This plate closes the rear of a hydraulic motor's gear set and lets internal leakage escape to whichever working port has the lower pressure. Dimensions in mm from the motor's axis; angles anticlockwise seen from the rear.

Front neighbours: a sliding rotor whose 12.2 opening circles at radius 2.5 and holds the leakage, a fixed ring, and a coupling shaft that rests on the plate's centre.

Rear neighbour: a flat cover, sealed by an O-ring 54 x 1.5. It has channels 4.8 wide and 1.3 deep running in to radius 6.4 at 126° and 270°, one to each port, and a 3 mm drain at radius 6.4, 0°, which another channel joins to the screw hole at 342°. Two loose steel balls of 4.76 serve as check valves.

Passing through: 6 mm oil ways, radius 22, at 126° and 270°; M8 screws, radius 22, at 54°, 198° and 342°; 3 mm dowels, radius 23.8, at 107° and 289°.

Peaks reach 200 bar. A guard tube of 70 bore surrounds it.

The rotor slides on one face and the balls strike their seats, so I choose 16MnCr5, turned, drilled, milled, case hardened and ground to 5 mm.

The rotor's opening circles, so a single leakage hole would be all but shut once an orbit. A ring groove in the front face, 3.2 mm wide and 0.6 deep, stays partly open at every position. The drain hole and both ball seats lie in it, at radius 6.4.

Each seat is the edge of a 3 mm hole at the bottom of a 5.4 mm pocket, open to the rear. The cover's channel floor stops the ball after 0.7 mm of lift, so it needs no spring or retainer. The higher port pressure shuts its own ball, and leakage lifts the other.

The centre stays solid to carry the coupling shaft. The rear face has a vented O-ring groove, and the dowel holes are chamfered in front.

CAD program (CadQuery, mm):

```python
"""Intermediate plate. Closes the chambers at the rear, gathers the leakage, and seats the two check balls."""

from math import cos, radians, sin, tan
import cadquery as cq

BODY_D = 60
PLATE_T = 5
LEAD_IN = 0.4  # at the dowel holes
EDGE = 0.3  # at the ball pockets
DRILL_POINT = 118
ROTOR_LOBES = 4
RING_LOBES = ROTOR_LOBES + 1
ROTOR_ANGLE = 90  # where the rotor stands in its orbit, one lobe deep in a chamber
CHAMBER_ANGLES = [ROTOR_ANGLE + k * 360 / RING_LOBES for k in range(RING_LOBES)]
LOBE_ANGLES = [a + 180 / RING_LOBES for a in CHAMBER_ANGLES]
STACK_R = 22
WAY_ANGLES = (LOBE_ANGLES[0], LOBE_ANGLES[2])  # ports A and B
SCREW_ANGLES = (LOBE_ANGLES[1], LOBE_ANGLES[3], LOBE_ANGLES[4])
WAY_D = 6
SCREW_HOLE_D = 8.4  # ISO 273, fine
O_GROOVE = (53.8, 57.8, 1.15)  # inside, outside, depth
VENT_W, VENT_DEPTH = 1.6, 0.4  # from each O-ring to the screw holes, and so to the drain: no joint stands at working pressure
VENT_ENDS = (STACK_R + 3, sum(O_GROOVE[:2]) / 4)
DOWEL_R, DOWEL_ASIDE = 23.8, 19  # degrees beside the oil ways
DOWELS = [(DOWEL_R, WAY_ANGLES[0] - DOWEL_ASIDE), (DOWEL_R, WAY_ANGLES[1] + DOWEL_ASIDE)]
DOWEL_HOLE_D = 3.1
PLATE_HOLE_D = 16  # outside of the ring groove in the front face
GALLERY_W, GALLERY_DEPTH = 3.2, 0.6  # a ring groove toward the rotor, whose opening always leaves over a third of it bare
CHECK_R = (PLATE_HOLE_D - GALLERY_W) / 2  # both seats and the drain hole lie in that groove
CHECK_SEAT_D, CHECK_SEAT_Z = 3, 1.4
CHECK_POCKET_D = 5.4
DRAIN_ANGLE = 0
DRAIN_WAY_D = 3


def polar(r, angle, z=None):
    x, y = r * cos(radians(angle)), r * sin(radians(angle))
    return (x, y) if z is None else (x, y, z)


def point_length(d, angle=DRILL_POINT):
    """Height of the cone that a drill leaves."""
    return d / 2 / tan(radians(angle / 2))


def o_ring_groove(face_z):
    """Face groove for an O-ring 54 x 1.5, vented to the three screw holes."""
    inside, outside, depth = O_GROOVE
    face = cq.Workplane("XY", origin=(0, 0, face_z))
    groove = face.circle(outside / 2).circle(inside / 2).extrude(-depth)
    start, end = VENT_ENDS
    vent = face.center((start + end) / 2, 0).slot2D(end - start + VENT_W, VENT_W).extrude(-VENT_DEPTH)
    for angle in SCREW_ANGLES:
        groove = groove.union(vent.rotate((0, 0, 0), (0, 0, 1), angle))
    return groove


CHECK_POCKET_DEPTH = PLATE_T - CHECK_SEAT_Z - point_length(CHECK_POCKET_D - CHECK_SEAT_D)

# The screws, the oil ways and the dowels pass through every plate.
plate = (
    cq.Workplane("XY")
    .circle(BODY_D / 2)
    .extrude(PLATE_T)
    .faces(">Z")
    .workplane(origin=(0, 0, PLATE_T))
    .pushPoints([polar(STACK_R, a) for a in SCREW_ANGLES])
    .hole(SCREW_HOLE_D)
    .pushPoints([polar(STACK_R, a) for a in WAY_ANGLES])
    .hole(WAY_D)
    .pushPoints([polar(*at) for at in DOWELS])
    .hole(DOWEL_HOLE_D)
)

# Chamfers the dowel holes in the face at z = 0, which meets the dowels first.
plate = plate.faces("<Z").edges(cq.selectors.RadiusNthSelector(0)).chamfer(LEAD_IN)

plate = plate.cut(o_ring_groove(PLATE_T))

gallery = (
    cq.Workplane("XY")
    .circle(CHECK_R + GALLERY_W / 2)
    .circle(CHECK_R - GALLERY_W / 2)
    .extrude(GALLERY_DEPTH)
)
drain = cq.Workplane("XY").center(*polar(CHECK_R, DRAIN_ANGLE)).circle(DRAIN_WAY_D / 2).extrude(PLATE_T)
plate = plate.cut(gallery).cut(drain)

check = (
    cq.Workplane("XZ")
    .polyline([
        (0, PLATE_T),
        (CHECK_POCKET_D / 2 + EDGE, PLATE_T),
        (CHECK_POCKET_D / 2, PLATE_T - EDGE),
        (CHECK_POCKET_D / 2, PLATE_T - CHECK_POCKET_DEPTH),
        (CHECK_SEAT_D / 2, CHECK_SEAT_Z),
        (CHECK_SEAT_D / 2, 0),
        (0, 0),
    ])
    .close()
    .revolve(360, (0, 0), (0, 1))
)
for angle in WAY_ANGLES:
    plate = plate.cut(check.translate(polar(CHECK_R, angle, 0)))

result = plate
```
